This is the top of a turbomolecular pump's housing: the ISO-K160 flange that claws hold to the customer's chamber, with the short neck under it. Depths are from the mating face.

- Chamber side, to standard: 180 mm outside, 12 mm thick, 153 mm centring recess, claw groove 165 to 175 mm and 2 mm deep in the back. The centring ring's lip reaches 2 mm down; its O-ring is 155 x 5.3 mm.
- Housing side: a 304L ring meets the neck at 27 mm. It is 164 mm outside and 156 mm in bore, with an upstanding lip 159.9 mm across and 2 mm high. The joint is permanent and leak-tight.
- Inside: a loose guard screen, 152.6 mm across and 0.6 mm thick, lies clear below the centring ring. An open spring ring of 1.5 mm wire, 154.5 mm over the wire, holds it. Both lift out upward.

Keep at least 150 mm open for gas. The pump reaches 5e-8 mbar after a 100 °C bake. We need 300 a year.

The standard fixes the outer form, so the design work is in the bore and the neck. Flange and neck are turned in one piece from 304L, which takes the bake, welds to the ring below and leaves no seam near the seal.

The 153 mm centring recess simply runs on down to 8 mm, where a ledge of 150 mm bore carries the screen. That keeps the full opening asked for and supports 1.3 mm of the screen's edge all round.

Directly over the screen, a groove 1.5 mm high and 154.5 mm across takes half the thickness of the spring wire. Its top is 5.9 mm down, so the centring ring's lip passes 3.9 mm above it.

The neck has a 4 mm wall, 156 to 164 mm, and leaves 15 mm behind the flange for the claws. A recess in its foot, 160 mm across and 2 mm deep, centres it for TIG welding from inside. The mating face is turned last, because welding can pull it out of flat. The rim also has a round groove 3 mm wide.

The model, in OpenSCAD:

```openscad
// Inlet flange. ISO-K160, with the mating face at z = 0.

$fn = 360;

NECK_D = 164;
NECK_BORE = 156;
NECK_LIP = 160;
Z_NECK = 367;
Z_INLET = 394;
LEDGE_BORE = 150;
// ISO-K160
ISO_D = 180;
ISO_T = 12;
ISO_RECESS = 153;
CLAW_GROOVE = [165, 175];
CLAW_DEPTH = 2;
RIM_GROOVE = 3;
SCREEN_SUNK = 8;
SCREEN_T = 0.6;
WIRE_D = 1.5;
WIRE_RING_D = ISO_RECESS;

LIP_DEPTH = 2;
RIM_CHAMFER = 1;

foot = Z_NECK - Z_INLET;
eps = 0.01;


// The half section of a ring, from its diameters
module ring(bore, d, z, height) {
    translate([bore / 2, z]) square([(d - bore) / 2, height]);
}

// The half section of the ISO-K plate, with its outer rims chamfered
module plate() {
    polygon([
        [LEDGE_BORE / 2, -ISO_T],
        [ISO_D / 2 - RIM_CHAMFER, -ISO_T],
        [ISO_D / 2, -ISO_T + RIM_CHAMFER],
        [ISO_D / 2, -RIM_CHAMFER],
        [ISO_D / 2 - RIM_CHAMFER, 0],
        [LEDGE_BORE / 2, 0]
    ]);
}

rotate_extrude()
    difference() {
        union() {
            plate();
            ring(NECK_BORE, NECK_D, foot, -foot);
        }
        // the centring recess runs on down to the ledge for the screen
        ring(0, ISO_RECESS, -SCREEN_SUNK, SCREEN_SUNK + eps);
        ring(0, WIRE_RING_D + WIRE_D, SCREEN_T - SCREEN_SUNK, WIRE_D);
        ring(0, NECK_LIP, foot - eps, LIP_DEPTH + eps);
        ring(CLAW_GROOVE[0], CLAW_GROOVE[1], -ISO_T - eps, CLAW_DEPTH + eps);
        translate([ISO_D / 2, -ISO_T / 2]) circle(d = RIM_GROOVE, $fn = 48);
    }
```
